After a motor's stator is wound, each of its twelve slots must be shut towards the rotor, and the two coils in it, which belong to different phases at 200 V, kept apart. Measured from the motor's axis along the teeth, which stand 15° to either side of the slot's middle, the tooth tips end at 41.5 mm and the slot floor lies at 52 mm; a liner 0.25 mm thick covers both and stops at the edges of the 3 mm mouth, and the finished coils leave a lane 2.2 mm wide down the middle, and 0.29 mm between themselves and the liner on the tooth tips. The piece slides in from one end of the 47 mm stack, must keep 2 mm of creepage to the steel, lives in varnish at up to 155 °C, and is needed 240,000 times a year.

One creased strip can do both jobs. I cut it from 0.25 mm laminate, polyester film faced with aramid paper for the temperature, and crease it four times into a narrow hat.

The hat's two legs run out along the lane and join just short of the slot's floor, so there are two layers between the phases. Outside they measure about 2.16 mm, which just slides into the 2.2 mm lane.

At the mouth the strip turns outward into two wings. They lie on the liner behind the tooth tips and lap it by 3.2 mm on each side, so no wire can reach the opening or the steel at its edges. The strip is 51.5 mm long and stands 2.25 mm past each end of the stack for the creepage. The varnish fixes it, so it needs no catch.

The part in FreeCAD (millimetres):

```python
"""Slot wedge."""

import FreeCAD as App
import Part
from FreeCAD import Vector
from math import atan2, cos, degrees, hypot, radians, sin, tan

SLOTS = 12
SHEET_T = 0.5
SHEETS = 94
STACK_LEN = SHEETS * SHEET_T
TIP_BACK = 41.5
SLOT_FLOOR = 52
SLOT_OPENING = 3
NEEDLE_LANE = 2.2
PAPER_T, PAPER_PLAY, PAPER_BEND, WEDGE_LAP = 0.25, 0.02, 0.25, 3.2   # liner and wedge overlap: 3.7 mm of creepage at the slot's mouth
PAPER_OUT = 2.25                                                     # past each end of the stack: 2.5 mm of creepage


def polar(r, angle):
    return r * cos(radians(angle)), r * sin(radians(angle))


def turned(point, angle):
    return polar(hypot(*point), degrees(atan2(point[1], point[0])) + angle)


def slope(angle):
    return tan(radians(angle))


HALF_SLOT = 180 / SLOTS
PAPER_LEN = STACK_LEN + 2 * PAPER_OUT
PAPER_LAYER = PAPER_PLAY + PAPER_T
LIP_END = TIP_BACK * slope(HALF_SLOT) - SLOT_OPENING / 2 / cos(radians(HALF_SLOT))


def beside_slot(x, distance):
    """The y at which a line runs, at that distance from the middle of the slot."""
    return x * slope(HALF_SLOT) - distance / cos(radians(HALF_SLOT))


def wedge_folds():
    """Corners (x, y, radius) of the strip's middle line, from the motor's axis, with the slot's middle on +X:
    its wings lap the liner's edges and shut the slot, its legs part the two phases."""
    inset, fold = PAPER_PLAY + PAPER_T / 2, PAPER_BEND + PAPER_T / 2
    wing, leg = TIP_BACK + PAPER_LAYER + inset, NEEDLE_LANE / 2 - inset
    crown = (SLOT_FLOOR - PAPER_LAYER) / cos(radians(HALF_SLOT)) - 1.5 * PAPER_T
    side = [(*turned((wing, LIP_END - WEDGE_LAP), -HALF_SLOT), 0), (*turned((wing, beside_slot(wing, leg)), -HALF_SLOT), fold), (crown, -leg, 1.5 * fold)]
    return [*side, *[(x, -y, r) for x, y, r in reversed(side)]]


def strip_side(folds, offset):
    """Points along one face of the strip, at that offset to the left of its middle line:
    its start, then the start, middle and end of each bend, then its end."""
    def shifted(point, along):
        return point + Vector(-along.y, along.x, 0).normalize() * offset

    corners = [Vector(x, y, 0) for x, y, r in folds]
    points = [shifted(corners[0], corners[1] - corners[0])]
    for i in range(1, len(corners) - 1):
        corner, radius = corners[i], folds[i][2]
        before = (corner - corners[i - 1]).normalize()
        after = (corners[i + 1] - corner).normalize()
        half_turn = before.getAngle(after) / 2
        setback = radius * tan(half_turn)
        inward = (after - before).normalize()
        middle = corner + inward * (radius / cos(half_turn) - radius)
        points += [
            shifted(corner - before * setback, before),
            shifted(middle, before + after),
            shifted(corner + after * setback, after),
        ]
    points.append(shifted(corners[-1], corners[-1] - corners[-2]))
    return points


def side_edges(points):
    """Straights and bends in turn, from the first point to the last."""
    edges = [Part.LineSegment(points[0], points[1]).toShape()]
    for i in range(1, len(points) - 1, 3):
        edges.append(Part.Arc(*points[i:i + 3]).toShape())
        edges.append(Part.LineSegment(points[i + 2], points[i + 3]).toShape())
    return edges


folds = wedge_folds()

left = strip_side(folds, PAPER_T / 2)
right = strip_side(folds, -PAPER_T / 2)
outline = Part.Wire([
    *side_edges(right),
    Part.LineSegment(right[-1], left[-1]).toShape(),
    *side_edges(left[::-1]),
    Part.LineSegment(left[0], right[0]).toShape(),
])
paper = Part.Face(outline).extrude(Vector(0, 0, PAPER_LEN))

result = paper
Part.show(result)
```
